A child building a walking toy must lay three meshing gears into a plate with their timing right, or the legs fall out of step. Provide a hand tool that holds all three, sets them down together and is then drawn off. The middle gear has a hexagon bore, 2.55 mm across flats, with two opposite corners on the line through the gears. The outer gears have 20 teeth and sit 18 mm to either side. Each has two sockets, 5 mm either side of its own centre, which must lie on that same line. The sockets are 3.7 mm wide and flare to 4.4 mm at the gear's faces, but three soft ribs halfway through the 11.2 mm thick gear narrow them to 3.52 mm, and the tool mustn't damage these. It carries no load beyond the gears' weight. One goes in each box, 100,000 a year.

One tooth of error would turn a crank by 360 / 20 = 18°, so the tool has to fix every gear and not just mark it. It is a comb. Four pegs stand on a round bar at 13 and 23 mm either side of the middle and hold both sockets of each outer gear. A 2.45 mm hexagon in the centre sets the middle gear, with its corners in line with the pegs.

The pegs are 3.3 mm thick, which leaves them 0.22 mm between the ribs and still lets a gear turn by less than 2° either way. Moulded pegs and sockets each vary by about 0.05 mm, so many pegs of 3.5 mm, with only 0.02 mm to spare, would crush the ribs. The hexagon and its bore together can vary by 0.1 mm. At 2.5 mm it would have 0.05 mm of room, and some would stick and pull the middle gear out again. At 2.45 mm it has 0.1 mm, which just covers that, and lets the gear turn by less than 5° either way, about a fifth of a tooth. The pegs are 7 mm long and reach past the middle of the gear, which keeps it from tilting. Collars of 4.2 mm at their roots enter the flared mouths by only 0.1 mm and stop the gears short of the bar.

A flat grip, 20 mm wide and standing out 8.2 mm from the back of the bar, lets a child pull the tool off straight. Nothing grips the gears, so the pegs point up until the plate lies over them.

Bar, pegs and grip share one middle plane. A plain injection mould splits there, with the gate on the bar's end. ABS is ample for so light a job.

CAD program (CadQuery, mm):

```python
"""Timing jig. A comb: four pegs hold the crank gears' sockets in line, and a hexagon sets the centre gear between them."""

import math
import cadquery as cq

LEAD_IN = 0.3
CRANK_R = 5
LINK_EDGE = 0.4
TAB_R = 2.6
SIDE_MODULE, CENTRE_TEETH, CRANK_TEETH = 1, 16, 20
CRANK_X = SIDE_MODULE * (CENTRE_TEETH + CRANK_TEETH) / 2
JIG_L, JIG_BAR_D, JIG_COLLAR_D, JIG_COLLAR_Y = 54, 3.6, 4.2, (-1, 2.6)
JIG_PEG_D, JIG_PEG_L, JIG_GRIP = 3.3, 7, (20, 10, 1.8)  # the pegs pass between the sockets' ribs with 0.22 to spare
JIG_HEX_AF = 2.45  # across flats: 0.1 of room in the middle gear's bore
SIDES = (-1, 1)


def peg(d, length):
    """A parallel peg on z = 0 with a lead-in at its tip."""
    return cq.Workplane("XY").circle(d / 2).extrude(length).faces(">Z").edges().chamfer(LEAD_IN)


def slab(outline, thickness, edge=LINK_EDGE):
    """An outline extruded to both sides of z = 0, its rims rounded."""
    return (
        cq.Workplane("XY", origin=(0, 0, -thickness / 2))
        .placeSketch(outline)
        .extrude(thickness)
        .faces("|Z")
        .edges()
        .fillet(edge)
    )


def hexagon_bar(length):
    """A hexagonal bar along z, centred on the origin, its corners broken at both ends."""
    corners = JIG_HEX_AF / math.cos(math.radians(30))
    hexagon = cq.Workplane("XY", origin=(0, 0, -length)).polygon(6, corners).extrude(2 * length)
    return (
        cq.Workplane("XY")
        .cylinder(length, corners / 2 + LEAD_IN)
        .edges("%CIRCLE")
        .chamfer(2 * LEAD_IN)
        .intersect(hexagon)
    )


along_y = ((0, 0, 0), (1, 0, 0), -90)
sockets = [end * CRANK_X + side * CRANK_R for end in SIDES for side in SIDES]
collar = (
    cq.Workplane("XY", origin=(0, 0, JIG_COLLAR_Y[0]))
    .circle(JIG_COLLAR_D / 2)
    .extrude(JIG_COLLAR_Y[1] - JIG_COLLAR_Y[0])
    .faces("<Z")
    .edges()
    .fillet(1)
    .rotate(*along_y)
)
grip = (
    cq.Sketch()
    .push([(0, -JIG_GRIP[1] / 2)])
    .rect(*JIG_GRIP[:2])
    .reset()
    .vertices("<Y")
    .fillet(TAB_R)
)
jig = (
    cq.Workplane("YZ")
    .cylinder(JIG_L, JIG_BAR_D / 2)
    .edges("%CIRCLE")
    .fillet(JIG_BAR_D / 3)
    .union(slab(grip, JIG_GRIP[2]))
)
for x in (0, *sockets):
    jig = jig.union(collar.translate((x, 0, 0)))
socket_peg = peg(JIG_PEG_D, JIG_PEG_L).rotate(*along_y)
for x in sockets:
    jig = jig.union(socket_peg.translate((x, JIG_COLLAR_Y[1], 0)))
jig = jig.union(
    hexagon_bar(JIG_PEG_L + 2)
    .rotate(*along_y)
    .translate((0, JIG_COLLAR_Y[1] + JIG_PEG_L / 2 - 1, 0))
)

result = jig
```
